Three motor leads, each 2.3 mm thick and 4 mm apart in a row, pass from an open motor down into a sealed electronics pod on a spraying drone. This part has to seal them and keep them off the metal edge. Taking the top of the pod's deck as zero, the leads cross a 2 mm metal floor above it and the 3 mm deck below it, both with a round-ended slot of about 14 by 6 mm. Motor windings hang 4.5 mm above the metal floor, and around the slot there is room for 18 by 10 mm. The windings run hot, and rain reaches the upper side. 64,000 a year are wanted.

Next to hot windings I want a rubber that stays soft, so this is silicone, compression moulded and parted under the flange.

The plug is 14.7 by 6.7 mm at the top, about 0.3 mm larger than the slot on every side. That squeeze makes the seal and holds the part without glue. It tapers by 1 degree and has a 0.6 mm radius at its lower edge, so it starts easily when pushed from above. At 5.5 mm long it passes both floors and shows 0.5 mm below the deck.

A flange 1 mm thick, 16.4 by 8.4 mm, stops it on the metal floor and leaves 3.5 mm to the windings. Each lead has its own 2.3 mm hole, the size of its insulation, and the squeeze of the slot closes the rubber on it. One shared opening would leave gaps between the leads.

The part in FreeCAD (millimetres):

```python
"""Phase grommet. A hole for each winding lead; heights from the pod's deck."""

import FreeCAD as App
import Part
from FreeCAD import Vector
from math import radians, tan

PHASE_D = 2.3
POD_DECK = 3
PHASE_X = -23
PHASE_PITCH = 4
PHASE_SLOT = 6


def slope(angle):
    return tan(radians(angle))


def phase_slot(grow, z):
    r = PHASE_SLOT / 2 + grow
    x, y = PHASE_X, PHASE_PITCH
    a, b = Vector(x + r, y, z), Vector(x - r, y, z)
    c, d = Vector(x - r, -y, z), Vector(x + r, -y, z)
    return Part.Wire([
        Part.Arc(a, Vector(x, y + r, z), b).toShape(),
        Part.LineSegment(b, c).toShape(),
        Part.Arc(c, Vector(x, -y - r, z), d).toShape(),
        Part.LineSegment(d, a).toShape(),
    ])


def pad(grow, start, end, draft=0, edge=0):
    """Extrudes the slot between two heights, narrowing by the draft, with a radius on the far edge."""
    inset = abs(end - start) * slope(draft)
    feature = Part.makeLoft([phase_slot(grow, start), phase_slot(grow - inset, end)], True, True)
    if edge:
        far = [e for e in feature.Edges if all(abs(v.Z - end) < 0.001 for v in e.Vertexes)]
        feature = feature.makeFillet(edge, far)
    return feature


def posts(places, d, start, end):
    """A pattern of upright bosses or holes."""
    low = min(start, end)
    return [Part.makeCylinder(d / 2, abs(end - start), Vector(x, y, low)) for x, y in places]


part = pad(1.2, 2, 3, 5)
part = part.fuse(pad(0.35, 2, -POD_DECK - 0.5, 1, edge=0.6)).removeSplitter()
part = part.cut(posts([(PHASE_X, k * PHASE_PITCH) for k in (-1, 0, 1)], PHASE_D, 3, -POD_DECK - 0.5))

result = part
Part.show(result)
```
